A charged switch is held by a hook that catches a 22 mm roller on this arm, one per switch and 1,000 a year; the roller's centre is 60 mm from the spindle's axis, and the hook pulls on it with 2400 N at right angles to the arm. Counted forward from the front face of another arm that sweeps past, the spindle has a shoulder at 2 mm, followed by a 25.03 mm seat with two flats 20.03 mm apart, parallel to the line to the roller, and the roller's rear face runs at 11 mm. The roller turns on a pin with a 10.03 mm shank and a 1 mm collar behind the roller, and the shank's soft end is riveted at the back, where nothing may stand proud.

The torque decides the steel: 2400 N × 60 mm = 144 N·m, all through two flats. Each flat is 15 mm long and bears on one half, 7.5 × 8 mm, about 5 mm from the middle. That makes 14.4 kN a side, 240 MPa on average and about twice that at the edge. S355 would yield there, so I take 42CrMo4 at 30 HRC.

The room from shoulder to pin collar gives 8 mm of thickness. The outline is drawn taut round a 21 mm radius at the spindle and 12 mm at the pin. Just outside the bore it is 39 mm deep, and 114 N·m there gives only 57 MPa.

The plate is laser-cut and the bore then wire-cut to 25 mm with flats 20 mm apart, a press fit that also fixes the roller's angle. Even a 6 mm milling cutter would leave its radius in the bore's four corners, about 0.19 mm in the way of the seat's sharp edges. The 10 mm pin hole has a 13 mm countersink, 1.5 mm deep, at the back, so the riveted end fills it flush.

CAD program (OpenSCAD, mm):

```openscad
// Latch arm. The spindle's axis is the z axis, and z runs forward from the arm's rear face,
// which lies on the spindle's shoulder, 2 mm ahead of the other arm's front face.

$fn = 96;
eps = 0.01;

ARM_T = 8;
BIG_BUSH = [20, 23, 11.5, 30];
SPINDLE_D = 25;
CRANK_PIN_SEAT = 10;
STAKE_D = 13;  // the countersink into which a crank pin's soft end is riveted
STAKE_H = (STAKE_D - CRANK_PIN_SEAT) / 2;
LATCH_R = 60;

length = LATCH_R;
hub = 21;
eye = 12;
hole = CRANK_PIN_SEAT;

// A circle with two or four flats.
module flatted(d, wide, high) {
    intersection() {
        circle(d = d);
        square([wide, high], center = true);
    }
}

// The cone of a crank pin's riveted end, up from z = 0.
module stake() {
    translate([0, 0, -eps])
        cylinder(h = STAKE_H + 2 * eps, r1 = STAKE_D / 2 + eps, r2 = CRANK_PIN_SEAT / 2 - eps);
}

difference() {
    linear_extrude(ARM_T)
        difference() {
            hull() {
                circle(hub);
                translate([length, 0]) circle(eye);
            }
            flatted(SPINDLE_D, 60, BIG_BUSH[0]);
            translate([length, 0]) circle(d = hole);
        }
    translate([length, 0, 0]) stake();
}
```
